- When a cart hits the end of its short lane, the rail pushes 9 kN along the lane into each of its supports, either way. This part leads that force down to the floor.
- Datum: the cross tie's vertical face for distances along the lane, the running ledge for heights.
- The support arm has a 5 mm plate on the tie's face and a 5 mm upright flange along the lane, from 0 to 50, at heights 35 to 118. The corner between them has a 5 mm inside radius.
- Two M8 bolts pass through the flange at 35, heights 55 and 100, and are to be shared.
- Below: a foot plate with its top at −150, reaching from 0 to 250.
- Above: the rail's underside, at 135 or higher.
- Indoors, on concrete. 1,200 a year.

The force enters at the bolts, on average 77.5 mm above the ledge, and leaves 150 mm below it. The foot therefore sees 9 kN × 227.5 mm = 2.05 kN m.

A flat triangle standing along the lane carries this in its own plane, so it needs no fold: 6 mm S235, laser cut and welded to the arm and foot plate. Its base is 229 mm long, which gives 2.05 × 10⁶ / (6 × 229² / 6) = 39 MPa. The sloping edge narrows the plate upward as the moment falls, so no section above is worse.

The stay lies flat on the arm's flange and takes the same bolts in 9 mm holes. Beside the flange its edge stands 12 mm from the tie's face, clear of the fold's radius. Lower down it slopes in to touch the arm's plate for welding. The lower inner corner is cut off by 6 mm, clear of the weld between arm and foot.

The part in OpenSCAD (millimetres):

```openscad
// Arm stay. Stands along the lane, behind an arm's flange, and shares its bolts; x = 0 is the tie's face and y = 0 the ledge.

$fn = 96;

ledge = 160;  // the running surface, above the floor; forks 45 thick pass between the ties and the cart with 35 to spare
rail_t = 5;
arm_t = 5;
arm_top = 118;
arm_flange = 50;
arm_screws = [55, 100];
arm_flange_low = arm_screws[0] - 20;
stay_t = 6;
stay_base = 240;
stay_toe = 15;
sole_size = [110, 250, 10];
sole_top = sole_size[2] - ledge;
bolt_back = 35;
clear_m8 = 9;
eps = 0.01;

notch = 2 * arm_t + 2;

module stay() {
    difference() {
        linear_extrude(height = stay_t, center = true)
            polygon([
                [arm_t + stay_t, sole_top],
                [stay_base, sole_top],
                [stay_base, sole_top + stay_toe],
                [arm_flange + stay_toe, arm_top],
                [notch, arm_top],
                [notch, arm_flange_low],
                [arm_t, -rail_t],
                [arm_t, sole_top + stay_t]
            ]);
        for (y = arm_screws)
            translate([bolt_back, y, 0])
                cylinder(d = clear_m8, h = stay_t + 2 * eps, center = true);
    }
}

stay();
```
